This is the right wall of a mower's rear equipment box, 200 a year, with x rearward from the front of a 40 mm square cage socket and z up from the frame's top. It meets the box's front at x 41, a brow sloping from (41, 266) to (98, 383), the lid's seal at z 383, a cross wall at x 240 and the rear panel's edge at x 379; it lies against the socket, 240 high, with an M10 bolt at (20, 218), and passes a 116 mm gearmotor at (106, 95), an M12 sensor at (263, 292) and M6 screws for the lid's rail at (119, 369) and (361, 369). Outside it carries a 16 mm post at (340, 252), pushed fore and aft with 150 N, 52 mm out, and a hand lever's 40 mm boss at (290, 265), which is pulled fore and aft with 210 N, 17.5 mm out, in rain and vibration.

Every neighbour meets this wall along a straight line or at a hole, so it can be one flat sheet with no folds. I use 2 mm S235, laser-cut and welded to the floor, the cross walls, the rear panel and the socket, which together hold it flat.

The lever's boss brings 210 N × 17.5 mm, or 3.7 N m, and its 40 mm width spreads that as a pair of about 90 N forces. The post is harder on the sheet: 150 N × 52 mm is 7.8 N m on a 16 mm foot, a pair of about 490 N forces, so I would look there first for cracks. Round that foot the bare sheet would bend at about 0.93 × 7800 N mm / (8 mm × (2 mm)²), or 230 MPa, both ways, against a yield of 235 MPa, which leaves nothing for vibration. So a disc 50 mm wide and 4 mm thick, with a 16.3 mm hole, goes round the foot, welded to the post and to the sheet. It puts 25 mm in place of the 8 mm, which brings the sheet down to about 73 MPa. The disc is welded to the sheet before the lever's boss, which stands only 6.7 mm from its edge.

The outline is 379 mm long and 383 mm high. It follows the sloping brow down to z 248 and then runs forward over the socket, 8 mm above its top, so that the cage bolt clamps through the sheet.

The gearmotor's hole is 120 mm, 2 mm clear all round. The others are 11 mm for M10, 6.6 mm for M6 and 12.4 mm for the sensor, which is held by nuts on both sides.

The part in CadQuery (millimetres):

```python
"""Right box side, drawn flat with its outer face at z 0. Here y is the brief's z, and the brief's datum lies at x 140, y 160."""

import math
import cadquery as cq

CLEAR = {3: 3.4, 4: 4.5, 6: 6.6, 8: 9, 10: 11, 12: 13.5}
SHEET = 2  # box, covers and guards
TUBE = 40
FRAME_Z = 140
FRAME_TOP = FRAME_Z + TUBE / 2
SPROCKET = (246, 255)
MOTOR_D = 116
POST_X = 160
POST_BOLT_Z = 378
SOCKET_TOP = 400
BOX_FRONT = 181
BOX_TOP = 543
BOX_KNEE = 426
BOX_BROW = 238
BOX_SEAM = 519
LID_RAIL_SCREWS = [(259, 529), (501, 529)]
LEVER = (430, 425)
LEVER_SWING = 45
SENSOR_R = 38
LEVER_POST = (480, 412)
STANDOFF_D = 16
POST_DISC = (50, 4)  # diameter and thickness; spreads the post's load on the sheet
WELDED_PLAY = 0.3


def polar(r, angle, about=(0, 0)):
    return (about[0] + r * math.cos(math.radians(angle)), about[1] + r * math.sin(math.radians(angle)))


def brow_x(z):
    """The outside of the box's sloping front at a height."""
    return BOX_FRONT + (z - BOX_KNEE) * (BOX_BROW - BOX_FRONT) / (BOX_TOP - BOX_KNEE)


SENSOR = polar(SENSOR_R, 90 + LEVER_SWING, LEVER)


def box_side(*sensors):
    step = SOCKET_TOP + 8
    return (
        cq.Workplane("XY")
        .polyline([
            (POST_X - TUBE / 2, FRAME_TOP),
            (BOX_SEAM, FRAME_TOP),
            (BOX_SEAM, BOX_TOP),
            (BOX_BROW, BOX_TOP),
            (brow_x(step), step),
            (POST_X - TUBE / 2, step),
        ])
        .close()
        .extrude(SHEET)
        .edges("|Z")
        .filter(lambda e: abs(e.Center().y - step) < 0.01)  # both corners of the step
        .fillet(4)
        .faces(">Z").workplane(origin=(0, 0, 0))
        .pushPoints([SPROCKET]).hole(MOTOR_D + 4)
        .pushPoints([(POST_X, POST_BOLT_Z)]).hole(CLEAR[10])
        .pushPoints(LID_RAIL_SCREWS).hole(CLEAR[6])
        .pushPoints(list(sensors)).hole(12.4)
    )


def make_right_box_side():
    # the disc round the post's foot, welded to the outer face
    disc = (
        cq.Workplane("XY")
        .center(*LEVER_POST)
        .circle(POST_DISC[0] / 2)
        .circle((STANDOFF_D + WELDED_PLAY) / 2)
        .extrude(-POST_DISC[1])
    )
    return box_side(SENSOR).union(disc)


result = make_right_box_side()
```
